The head of an eight-string dulcimer holds the tuners and carries its main ornament. The datum is the middle of the front edge where it meets the box; Y runs up the face, Z out of it.

- The shoulder is 89 mm wide and tilted so that the face leans back 10 degrees.
- A heel block is glued below, on a plane at Z = -18 mm, from the shoulder to Y = 30 mm. Two 6 x 30 mm dowels at X = ±28, Y = 17 mm reach 12 mm from it into the head.
- Two bought tuner strips fit behind. Each has a 16 x 100 mm plate, four 6 mm posts at 23 mm pitch and five 2.2 x 9.5 mm screws, also at 23 mm pitch, the first 9 mm before the first post. String holes are 20.5 mm from the plate.
- The first posts stand at X = ±30, Y = 47.5 mm; the rows converge 7 degrees a side.
- A maple diamond, 1.5 mm thick, is let in at Y = 74 mm. It is 15.5 x 25.5 mm to its sharp corners, and 15.2 x 24.0 mm once they are rounded to 0.8 mm.
- Strings pull about 700 N in all; the head must bear 880 N.
- At most 300 mm long; 40 a year.

I carve it from mahogany. From heel face to scroll it spans 54 mm, so a 55 mm board is enough.

The tuner area is 14 mm thick, which puts the string holes 6.5 mm above the face. The edges taper 7 degrees with the strips. Across the first posts, the 880 N acts about 12 mm from mid-thickness: 10,560 N mm over a section modulus of 2,120 mm³ is 5.0 MPa, low for mahogany.

The 6.2 mm bores serve as post bearings. Screw pilots are 1.5 mm and stop 10 mm deep, short of the face. At the heel the wood thickens to 18 mm through a 4 mm hollow curve, and two 6.1 mm holes take dowels that align the joint.

The ornament is a scroll 52 mm across, with two shallow flutes, domed ends and a cut spiral in each. An 8 mm drilled throat separates it from the face, and every surface can be reached from one of four sides. The diamond's pocket has 0.1 mm of clearance.

The model, in CadQuery:

```python
"""Head."""

import math

import cadquery as cq

DEPTH = 76
NECK_W = 89
GLUE_GAP = 0.1
HEAD_ANGLE = 10
HEAD_T = 14
HEAD_TAPER = 7
HEEL_Y, HEEL_R = 30, 4
HEEL_Z = -HEAD_T - HEEL_R
DOWELS = [(-28, 17), (28, 17)]
DOWEL_D = 6
DOWEL_IN = 12
SCROLL_Y, SCROLL_Z, SCROLL_R = 155, 10, 26
FLUTE_X, FLUTE_R, FLUTE_FLOOR = 14, 60, 24.6
FLARE_Y, FLARE_ANGLE = 159, 13
EYE_Y, EYE_Z, EYE_R, EYE_X, EYE_DOME = 148.5, 8, 19, 32, 1.7
THROAT_Y, THROAT_D = SCROLL_Y - SCROLL_R, 8
VOLUTE, VOLUTE_W, VOLUTE_X = (-17, 10, -7, 2), 2, 31.5  # spiral cut in each eye, by half turns
INLAY_Y, INLAY_W, INLAY_L, INLAY_T = 74, 15.5, 25.5, 1.5
INLAY_R = 0.8  # the pocket's corners keep the cutter's radius
POST_X = 30
POST_Y = 47.5
POST_PITCH = 23
POST_BORE = 6.2  # the waxed bore is the post's bearing
STRIP_PILOT_D = 1.5
STRIP_PILOT_L = 10
POSTS = [(0, i * POST_PITCH) for i in range(4)]
STRIP_SCREWS = [(0, i * POST_PITCH - 9) for i in range(5)]


def slope(angle):
    return math.tan(math.radians(angle))


def head_x(y):
    """Half the width of the head at y."""
    return NECK_W / 2 - y * slope(HEAD_TAPER)


def shoulder_y(z):
    """Where head and heel meet the box, at z from the head's face."""
    return -z * slope(HEAD_ANGLE)


def flare_x(y):
    """Half the width of the scroll's outer turn, which widens as it rolls forward."""
    return max(head_x(y), head_x(FLARE_Y) + (FLARE_Y - y) * slope(FLARE_ANGLE))


def both_sides(points):
    """A symmetric outline from its right half."""
    return [*points, *((-x, y) for x, y in reversed(points) if x)]


def strip_place(hand):
    """Where a tuner strip lies behind the head: hand is 1 on the right, -1 on the left."""
    return cq.Workplane("XY", origin=(hand * POST_X, POST_Y, -HEAD_T)).transformed(rotate=(0, 0, hand * HEAD_TAPER))


def volute_line():
    line = cq.Workplane("YZ", origin=(VOLUTE_X, EYE_Y, EYE_Z)).moveTo(VOLUTE[0], 0)
    for a, b in zip(VOLUTE, VOLUTE[1:]):
        line = line.threePointArc(((a + b) / 2, (a - b) / 2), (b, 0))
    return line


tip = SCROLL_Y + 2 * SCROLL_R

# two flutes with a ridge between them
drum_profile = (
    cq.Sketch()
    .push([(0, SCROLL_R / 2)])
    .rect(NECK_W, SCROLL_R)
    .reset()
    .push([(x, FLUTE_FLOOR + FLUTE_R) for x in (-FLUTE_X, FLUTE_X)])
    .circle(FLUTE_R, mode="s")
    .reset()
)
drum = (
    cq.Workplane("XY", origin=(0, SCROLL_Y, SCROLL_Z))
    .placeSketch(drum_profile)
    .revolve(360, (0, 0, 0), (1, 0, 0))
)

# the taper, and the flare above the throat
flare = (
    cq.Workplane("XY", origin=(0, 0, THROAT_D))
    .polyline(both_sides([(flare_x(y), y) for y in (THROAT_Y - THROAT_D, FLARE_Y)]))
    .close()
    .extrude(DEPTH)
)
cheeks = (
    cq.Workplane("XY")
    .polyline(both_sides([(head_x(y), y) for y in (0, tip)]))
    .close()
    .extrude(2 * DEPTH, both=True)
    .union(flare)
)

# the domed ends of the inner turn
root, crown = head_x(EYE_Y + EYE_R) - 1, EYE_X + EYE_DOME
dome_r = (EYE_R**2 + EYE_DOME**2) / (2 * EYE_DOME)
dome_mid = (crown - dome_r + math.sqrt(dome_r**2 - (EYE_R / 2) ** 2), EYE_R / 2)
eyes = (
    cq.Workplane("XY", origin=(0, EYE_Y, EYE_Z))
    .moveTo(crown, 0)
    .threePointArc(dome_mid, (EYE_X, EYE_R))
    .lineTo(root, EYE_R)
    .lineTo(root, 0)
    .close()
    .revolve(360, (0, 0, 0), (1, 0, 0))
    .mirror("YZ", union=True)
)

head = (
    cq.Workplane("YZ")
    .moveTo(0, 0)
    .lineTo(shoulder_y(HEEL_Z), HEEL_Z)
    .lineTo(HEEL_Y, HEEL_Z)
    .threePointArc(
        (HEEL_Y + HEEL_R * (1 - math.sqrt(0.5)), HEEL_Z + HEEL_R * math.sqrt(0.5)),
        (HEEL_Y + HEEL_R, -HEAD_T),
    )
    .lineTo(SCROLL_Y, -HEAD_T)
    .lineTo(SCROLL_Y, THROAT_D / 2)
    .lineTo(THROAT_Y, THROAT_D / 2)
    .lineTo(THROAT_Y, 0)
    .close()
    .extrude(NECK_W, both=True)
    .union(drum)
    .intersect(cheeks)
    .union(eyes)
)

throat = (
    cq.Workplane("YZ")
    .center(THROAT_Y - THROAT_D / 2, THROAT_D / 2)
    .slot2D(2 * THROAT_D, THROAT_D)
    .extrude(NECK_W, both=True)
)
volutes = volute_line().offset2D(VOLUTE_W / 2).extrude(2 * EYE_DOME).mirror("YZ", union=True)
head = head.cut(throat).cut(volutes)

for hand in -1, 1:
    head = head.cut(strip_place(hand).pushPoints(POSTS).circle(POST_BORE / 2).extrude(HEAD_T + 1))
    head = head.cut(strip_place(hand).pushPoints(STRIP_SCREWS).circle(STRIP_PILOT_D / 2).extrude(STRIP_PILOT_L))

dowel_holes = (
    cq.Workplane("XY", origin=(0, 0, HEEL_Z))
    .pushPoints(DOWELS)
    .circle((DOWEL_D + GLUE_GAP) / 2)
    .extrude(DOWEL_IN + 1)
)
inlay_pocket = (
    cq.Workplane("XY", origin=(0, INLAY_Y, 0))
    .polyline(both_sides([(0, -INLAY_L / 2), (INLAY_W / 2, 0), (0, INLAY_L / 2)]))
    .close()
    .offset2D(-INLAY_R)
    .offset2D(INLAY_R + GLUE_GAP)
    .extrude(-INLAY_T)
)
head = head.cut(dowel_holes).cut(inlay_pocket)

result = head
```
